- Job: join a robot joint's gear to the driven link, and lead a 10 mm cable bundle through the joint at the link's speed.
- Datum: link face, z = 0, z into the joint.
- Link: 50 mm face; eight M3 bolts, 2 kN each, on a 44 circle at 30 and 60° in each quadrant, threaded into the bearing behind the gear.
- Gear: 50 mm face at z 3. M2 threads behind it at 0, 90, 180 and 270° on the same circle hold the plate when no link is fitted; nothing may stand above z = 0.
- Seal carrier: a ring of 23 bore on the plate's back, centring it in the gear. Its shaft seal starts at z 4.2.
- Motor shaft: 15.4 bore, z 4.8 to 51.5, up to 4,950 rpm; no contact.
- Rear bearing: 15 bore, z 52.5 to 56.5.
- Loads: 34 N m torque, 74 N m tilt.

Plate and tube are one piece of 6061-T6, so no joint can loosen between link and cable way. Tube, step and seating face are turned in one chucking, which keeps the tube central in the shaft.

- The tube is 14.99 outside and 12 inside, with 0.2 all round in the shaft. It slides into the rear bearing and ends at z 57, just past it.
- The link bolts pass through 3.4 holes and clamp the plate on the gear: 8 × 2,000 × 0.15 × 0.022 = 53 N m by friction, against 34. Between the two flat faces the plate is squeezed and sheared, not bent.
- Four M2 screws sit in pockets 2.1 deep, which hides their 2 mm heads and leaves a 0.9 floor.
- A 23.03 step, 1.2 high, takes the seal carrier with a 0.03 press and ends where the seal begins.
- The cable mouth has a 0.8 chamfer, so the bundle doesn't bend over a sharp edge.

CAD program (FreeCAD, mm):

```python
"""Output plate."""

from math import cos, hypot, radians, sin, sqrt

import FreeCAD as App
import Part
from FreeCAD import Vector

SLIP = 0.01
EDGE = 0.3  # edge breaks and lead-ins
M2_CLEAR = 2.2
M3_CLEAR = 3.4
OUTPUT_D, OUTPUT_PCD, BORE = 50, 44, 12
PLATE_T = 3
SCREW_ANGLES = [0, 90, 180, 270]
LOAD_ANGLES = [a + b for a in SCREW_ANGLES for b in (30, 60)]
POCKET_W, POCKET_DEPTH, POCKET_BLEND = 6.6, 2.1, 2
BORE_CHAMFER = 0.8
TUBE_D, TUBE_END, TUBE_CHAMFER, TUBE_ROOT = 15, 57, 0.5, 0.4
SHAFT_SEAL = (17, 23, 3)  # bore, outside, width; it runs on the motor shaft's nose and keeps the gear's grease from the boards
STEP_H = 1.2
STEP_PRESS = 0.03
SHAFT_SEAL_Z = PLATE_T + STEP_H


def polar(r, angle):
    return r * cos(radians(angle)), r * sin(radians(angle))


def circle_of(d, angles, z=0):
    return [Vector(*polar(d / 2, a), z) for a in angles]


def half_section(*corners):
    """The outline of a turned piece from (diameter, z) corners."""
    points = [Vector(d / 2, 0, z) for d, z in corners]
    return Part.Face(Part.makePolygon(points + points[:1]))


def rims(part, *places):
    """The round edges at these (diameter, z)."""
    circles = [e for e in part.Edges if isinstance(e.Curve, Part.Circle)]
    return [e for e in circles for d, z in places if abs(e.Curve.Radius - d / 2) < 1e-4 and abs(e.Curve.Center.z - z) < 1e-4]


def pocket_face():
    """The screw pocket on +x, open to the rim of the output face."""
    r, w, seat = OUTPUT_D / 2, POCKET_W / 2, OUTPUT_PCD / 2
    # Each mouth corner is blended into the rim
    y = w + POCKET_BLEND
    x = sqrt((r - POCKET_BLEND) ** 2 - y ** 2)
    centre = Vector(x, y, 0)
    on_rim = centre * (r / (r - POCKET_BLEND))
    on_wall = Vector(x, w, 0)
    towards_corner = (on_rim - centre) + (on_wall - centre)
    towards_corner.normalize()
    on_blend = centre + towards_corner * POCKET_BLEND

    def other(p):
        return Vector(p.x, -p.y, p.z)

    end = Vector(seat, w, 0)
    edges = [
        Part.Arc(other(on_rim), Vector(r, 0, 0), on_rim).toShape(),
        Part.Arc(on_rim, on_blend, on_wall).toShape(),
        Part.LineSegment(on_wall, end).toShape(),
        Part.Arc(end, Vector(seat - w, 0, 0), other(end)).toShape(),
        Part.LineSegment(other(end), other(on_wall)).toShape(),
        Part.Arc(other(on_wall), other(on_blend), other(on_rim)).toShape(),
    ]
    return Part.Face(Part.Wire(edges))


step, tube = SHAFT_SEAL[1] + STEP_PRESS, TUBE_D - SLIP
section = half_section((BORE, 0), (OUTPUT_D, 0), (OUTPUT_D, PLATE_T), (step, PLATE_T), (step, SHAFT_SEAL_Z), (tube, SHAFT_SEAL_Z), (tube, TUBE_END), (BORE, TUBE_END))
plate = section.revolve(Vector(0, 0, 0), Vector(0, 0, 1), 360)
plate = plate.makeChamfer(BORE_CHAMFER, rims(plate, (BORE, 0)))
plate = plate.makeChamfer(TUBE_CHAMFER, rims(plate, (tube, TUBE_END)))
plate = plate.makeChamfer(EDGE, rims(plate, (OUTPUT_D, PLATE_T), (BORE, TUBE_END)))
plate = plate.makeFillet(TUBE_ROOT, rims(plate, (tube, SHAFT_SEAL_Z)))

pocket = pocket_face().extrude(Vector(0, 0, POCKET_DEPTH))
plate = plate.cut([pocket.rotated(Vector(0, 0, 0), Vector(0, 0, 1), a) for a in SCREW_ANGLES]).removeSplitter()
outline = [e for e in plate.Edges if abs(e.CenterOfMass.z) < 1e-4 and hypot(e.CenterOfMass.x, e.CenterOfMass.y) > BORE]
plate = plate.makeChamfer(EDGE, outline)

# Output face: eight M3 bolts on a 44 circle pass to the bearing's inner ring
holes = []
for p in circle_of(OUTPUT_PCD, LOAD_ANGLES):
    holes.append(Part.makeCylinder(M3_CLEAR / 2, PLATE_T, p))
    holes.append(Part.makeCone(M3_CLEAR / 2 + EDGE, M3_CLEAR / 2, EDGE, p))
for p in circle_of(OUTPUT_PCD, SCREW_ANGLES):
    holes.append(Part.makeCylinder(M2_CLEAR / 2, PLATE_T, p))

result = plate.cut(holes).removeSplitter()
Part.show(result)
```
